All cables and the air hose of an industrial robot enter through one wall at the back of its base. Design that wall. Datum: the middle of the opening; x runs left as seen from outside, z up.

- Opening: 256 x 120 mm in an iron box whose end is 300 mm wide and 170 mm high. M5 threads stand 278 mm apart in x and 110 in z.
- Power socket: upright at x = 95, so that its plug passes a conveyor leg. Foot 44 x 140 x 4 mm, body 34 x 106 mm, M4 clearance holes 32 x 130 mm apart.
- Data socket, signal socket and air fitting: M20 x 1.5 threads, 25 mm hexagons, anywhere that a spanner can turn.
- An earth strap with an M5 ring ends on the inside.
- Plugs are pushed and pulled by hand. Indoors, some dust.
- 40 pieces yearly.

Everything here is a hole in a plate, so the panel is laser cut from mild steel, then drilled and tapped in a jig and painted, with the earth spot masked. It measures 300 x 160 mm and overlaps the opening by 22 mm at the sides and 20 mm above and below.

The thickness follows from the threads. At 5 mm an M20 x 1.5 thread has just over three turns, enough for sockets loaded by hand. The power socket's M4 threads lie at z = ±65, in front of the box's rim. An M4 x 8 screw through the 4 mm foot enters 4 mm and ends inside the plate.

A 36 x 112 mm window takes the socket's body. The three round ports stand at least 58 mm apart, which leaves room to turn a spanner on each hexagon. The earth thread is tapped into the panel itself, so the metal wall is bonded directly.

The model, in build123d:

```python
"""Connector panel. The origin is the middle of the robot base's underside; the middle of the opening is at (0, 640, 85), on the panel's inner face, and y points outward."""

import math
from typing import NamedTuple
from build123d import *

X, Y, Z = Vector(1, 0, 0), Vector(0, 1, 0), Vector(0, 0, 1)
ORIGIN, CUT = Vector(0, 0, 0), Mode.SUBTRACT


def polar(radius, degrees):
    return radius * math.cos(math.radians(degrees)), radius * math.sin(math.radians(degrees))


def spaced(count, start=None):
    """Angles evenly round a circle; they straddle the first axis unless a start is given."""
    return tuple((180 / count if start is None else start) + 360 / count * k for k in range(count))


PITCH = {3: 0.5, 4: 0.7, 5: 0.8, 6: 1, 8: 1.25, 10: 1.5, 12: 1.75, 16: 2, 20: 2.5, 24: 3}
PORT_PITCH = {10: 1, 12: 1.5, 22: 1.5}
CLEAR = {3: 3.4, 4: 4.5, 5: 5.5, 6: 6.6, 8: 9, 10: 11, 12: 13.5, 16: 17.5, 20: 22, 24: 25}
SINK = {3: 6.5, 4: 8, 5: 10, 6: 11, 8: 15, 10: 18, 12: 20, 16: 26, 20: 40, 24: 48}
RIVET_NUT = {4: (6, 10), 5: (7, 12), 6: (9, 14)}  # shank and hole, length


class Reducer(NamedTuple):
    """A two-stage cycloidal reducer along z: spur stage at 0, the carrier's face at "height"."""
    pilot: float
    flange: float
    flange_z: tuple
    height: float
    bore: float
    carrier: float
    hole: float
    sun: float
    crank_pcd: float
    case_screws: tuple  # size, circle, angles
    carrier_screws: tuple
    bolted_through: bool = False


RV1 = Reducer(440, 520, (40, 85), 165, 412, 370, 130, 156, 270, (12, 486, spaced(24)), (16, 310, spaced(12)))
MILLED_PLAY = 0.15
PILOT_DEPTH = 4
STOCK = 4
DRAG_RADIUS, DRAG_PAD = 295, (330, 112)  # A1 turns more than once round, so its dog drags a slider along an arc
DRAG_SCREWS = [(254, (80, 100)), (336, (69, 83, 97, 111))]
BASE_HEIGHT = 210
BASE_RADIUS = 385
BASE_TOP_RADIUS = 200
BASE_DECK = 30
LUG_REACH = 470
LUG_THICK = 41
LUG_BOLTS = (432, 58)
JUNCTION_HALF = 150
JUNCTION_END = 640
JUNCTION_HEIGHT = 170
JUNCTION_HATCH = 400
BOARD_HOLES = (130, 100)
BOARD_AT = Vector(-35, 493, 20)
EARTH_BOSSES = [Vector(96, 515, 20), Vector(50, 580, 20)]
CABLE_TUBE = (100, 120, 240)
BASE_CLAMP_AT = Vector(80, 455, 20)
CONE_GUIDE_AT = Vector(62, 200, 118)  # hangs in the base's cone and holds the conduit off the floor


class Holes(NamedTuple):
    """A pattern of like holes. They start at the points and run against "out"; kind: tap, screw (clearance), nut (for a rivet nut), drill or ream."""
    out: Vector
    points: list
    size: float
    depth: float
    kind: str = "tap"
    sink: float = 0  # depth of the counterbore
    through: bool = False
    pitch: float = 0  # if not coarse
    pointed: bool = False  # it ends in the drill's cone

    @property
    def d(self):
        return CLEAR[self.size] if self.kind == "screw" else RIVET_NUT[self.size][0] if self.kind == "nut" else self.size

    @property
    def lead(self):
        return self.pitch or PITCH[self.size]


class Seat(NamedTuple):
    """A round machined face or bore. "at" is the middle of its floor; "stock" is what the cutter takes above it; "cored" is the opening that it starts from."""
    out: Vector
    at: Vector
    d: float
    stock: float
    cored: float = 0
    lead: float = 0  # chamfer at the mouth


def across(way):
    """The two axes that a sketch square to this way is drawn in."""
    return (Y, Z) if abs(way.X) > 0.99 else (X, Z) if abs(way.Y) > 0.99 else (X, Y)


def spots(way, centre, pairs):
    u, v = across(way)
    return [Vector(centre) + u * a + v * b for a, b in pairs]


def circle(way, centre, pcd, angles):
    return spots(way, centre, [polar(pcd / 2, a) for a in angles])


def ports(out, points, depth, size=12):
    """Fine threads for plugs and fittings."""
    return Holes(out, points, size, depth, through=True, pitch=PORT_PITCH[size])


def radial(way, degrees):
    return circle(way, ORIGIN, 2, [degrees])[0]


def zero_mark(way, centre, radius, degrees):
    """One of the two gauge holes that lie side by side across a joint when it stands at its mastering angle, as drawn"""
    return Holes(radial(way, degrees), circle(way, centre, 2 * radius, [degrees]), 5, 6, "ream", pointed=True)


def corners(width, height):
    return [(a * width / 2, b * height / 2) for a, b in ((1, 1), (-1, 1), (-1, -1), (1, -1))]


def facing(way, at=ORIGIN, x_dir=None):
    return Plane(origin=at, x_dir=x_dir or (across(way)[0] if max(map(abs, way)) > 0.9999 else None), z_dir=way)


def outline(plane, points):
    """A sketch through points (u, v) or (u, v, corner radius)."""
    points = [p for p, q in zip(points, [*points[1:], points[0]]) if math.dist(p[:2], q[:2]) > 1e-9]
    with BuildSketch(plane) as sketch:
        Polygon(*[p[:2] for p in points], align=None)
        for u, v, radius in (p for p in points if len(p) > 2 and p[2]):
            fillet(sketch.vertices().sort_by_distance((u, v, 0))[0], radius)
    return sketch.sketch


def turned(profile, way=Z, at=ORIGIN, mode=Mode.ADD):
    """A profile of (radius, height) revolved about the line through "at" along "way"."""
    u = facing(way).x_dir
    return revolve(outline(Plane(origin=at, x_dir=u, z_dir=u.cross(way)), profile), Axis(at, way), mode=mode)


def rods(way, points, d, length, mode=Mode.ADD):
    """Cylinders from the points along "way"."""
    with Locations(*[facing(way, p) for p in points]):
        Cylinder(d / 2, length, align=(Align.CENTER, Align.CENTER, Align.MIN), mode=mode)


def drill(*patterns, mode=CUT):
    for h in patterns:
        rods(-h.out, h.points, h.d, h.depth, mode)
        if h.kind == "tap" and not h.through:
            rods(-h.out, h.points, h.size - h.lead, h.depth + 2 * h.lead, mode)
        for p in h.points * h.pointed:
            turned([(0, h.depth), (h.d / 2, h.depth), (0, h.depth + 0.29 * h.d)], -h.out, p, mode)
        if h.sink:
            rods(-h.out, h.points, SINK[h.size], h.sink, mode)


class Flat(NamedTuple):
    """A rectangular machined face about "at"."""
    out: Vector
    at: Vector
    size: tuple
    stock: float


LUG_SPOTS = [Vector(LUG_BOLTS[0], s * LUG_BOLTS[1], LUG_THICK).rotate(Axis.Z, a) for a in spaced(4) for s in (-1, 1)]
HATCH_AT = Vector(0, (JUNCTION_HATCH + JUNCTION_END) / 2, JUNCTION_HEIGHT)
HATCH_SIZE = (2 * JUNCTION_HALF, JUNCTION_END - JUNCTION_HATCH)
PANEL_AT, PANEL_SIZE = Vector(0, JUNCTION_END, JUNCTION_HEIGHT / 2), (2 * JUNCTION_HALF, JUNCTION_HEIGHT - 10)
DRAG_AT = Z * JUNCTION_HEIGHT
BASE = {
    "sole": Seat(-Z, ORIGIN, 2 * LUG_REACH + 30, STOCK + 2, 2 * BASE_RADIUS - 90),
    "box sole": Flat(-Z, Y * 555, (2 * JUNCTION_HALF + 20, 190), STOCK + 2),
    "screw face": Seat(-Z, Z * (BASE_HEIGHT - BASE_DECK), RV1.carrier_screws[1] + 30, STOCK + 4, 270),
    "top": Seat(Z, Z * (BASE_HEIGHT + PILOT_DEPTH), 2 * BASE_TOP_RADIUS + 10, STOCK + 2, 100),
    "pilot": Seat(Z, Z * BASE_HEIGHT, RV1.carrier + MILLED_PLAY, PILOT_DEPTH, 100, 0.8),
    "tube seat": Seat(Z, Z * (BASE_HEIGHT - 20), CABLE_TUBE[1], 20, 100, 1),
    "carrier screws": Holes(Z, circle(Z, Z * BASE_HEIGHT, *RV1.carrier_screws[1:]), 16, BASE_DECK, "screw", through=True),
    **{f"lug face {k + 1}": Seat(Z, p, 50, 12) for k, p in enumerate(LUG_SPOTS)},
    "lug bolts": Holes(Z, LUG_SPOTS, 24, LUG_THICK, "screw", through=True),
    "lug tooling": Holes(Z, circle(Z, Z * (LUG_THICK + 2), 2 * LUG_BOLTS[0], spaced(4)), 9, LUG_THICK + 2, "drill", through=True),
    "deck tooling": Holes(Z, circle(Z, Z * BASE_HEIGHT, 230, spaced(8)), 9, BASE_DECK, "drill", through=True),
    "hatch face": Flat(Z, HATCH_AT, (HATCH_SIZE[0] + 20, HATCH_SIZE[1] + 20), STOCK + 1),
    "hatch screws": Holes(Z, spots(Z, HATCH_AT, corners(HATCH_SIZE[0] - 22, HATCH_SIZE[1] - 60)), 5, 10),
    **{f"board boss {k + 1}": Seat(Z, p, 24, STOCK + 2) for k, p in enumerate(spots(Z, BOARD_AT, corners(*BOARD_HOLES)))},
    "board screws": Holes(Z, spots(Z, BOARD_AT, corners(*BOARD_HOLES)), 3, 8),
    "panel face": Flat(Y, PANEL_AT, (PANEL_SIZE[0] + 20, PANEL_SIZE[1] + 30), STOCK + 2),
    "panel screws": Holes(Y, spots(Y, PANEL_AT, corners(PANEL_SIZE[0] - 22, PANEL_SIZE[1] - 50)), 5, 10),
    "clamp face": Seat(Z, BASE_CLAMP_AT, 44, STOCK + 2),
    "clamp": Holes(Z, [BASE_CLAMP_AT], 8, 12),
    "guide face": Seat(-Z, CONE_GUIDE_AT, 44, STOCK + 2),
    "guide": Holes(-Z, [CONE_GUIDE_AT], 8, 12),
    **{f"earth face {k + 1}": Seat(Z, p, 28, STOCK + 2) for k, p in enumerate(EARTH_BOSSES)},  # left bare of paint
    "earth": Holes(Z, EARTH_BOSSES, 6, 12),
    "stop pad": Flat(Z, DRAG_AT + Y * DRAG_RADIUS, (DRAG_PAD[0], DRAG_PAD[1] + 6), STOCK + 1),
    "stop screws": Holes(Z, spots(Z, DRAG_AT, [polar(r, a) for r, angles in DRAG_SCREWS for a in angles]), 12, 20, through=True),
    "sump": Seat(Z, Vector(-79, 0, BASE_HEIGHT - 4), 32, 4),
    "drain": ports(-Z, [Vector(-86, 0, BASE_HEIGHT - BASE_DECK + 6)], BASE_DECK - 10),
    "A1 zero": zero_mark(Z, Z * (BASE_HEIGHT - 4), BASE_TOP_RADIUS + 1, 180),
}
PANEL_THICK = 5
POWER_SOCKET_AT = PANEL_AT + Vector(95, 5, 0)
POWER_SCREWS, POWER_WINDOW = (32, 130), (36, 112)
POWER_SOCKET_HOLES = Holes(Y, spots(Y, POWER_SOCKET_AT, corners(*POWER_SCREWS)), 4, PANEL_THICK, through=True)  # heavy-duty housing, size 24 B
PANEL_PORTS = Holes(Y, spots(Y, PANEL_AT + Y * PANEL_THICK, [(-95, 0), (-50, 38), (45, 40)]), 20, PANEL_THICK, through=True, pitch=1.5)  # data, gripper signals, air
EARTH_HOLE = Holes(-Y, [PANEL_AT + Vector(-20, 0, -40)], 5, PANEL_THICK, through=True)


def clearance(holes, thickness):
    """Clearance holes for these threads, through a piece that lies on them."""
    return holes._replace(points=[p + holes.out * thickness for p in holes.points], depth=thickness, kind="screw", through=True)


with BuildPart() as panel:
    extrude(outline(facing(Y, PANEL_AT), [(*p, 6) for p in corners(*PANEL_SIZE)]), PANEL_THICK, dir=Y)
    extrude(outline(facing(Y, POWER_SOCKET_AT), [(*p, 3) for p in corners(*POWER_WINDOW)]), PANEL_THICK, dir=-Y, mode=CUT)
    drill(clearance(BASE["panel screws"], PANEL_THICK), POWER_SOCKET_HOLES, PANEL_PORTS, EARTH_HOLE)

result = panel.part
```
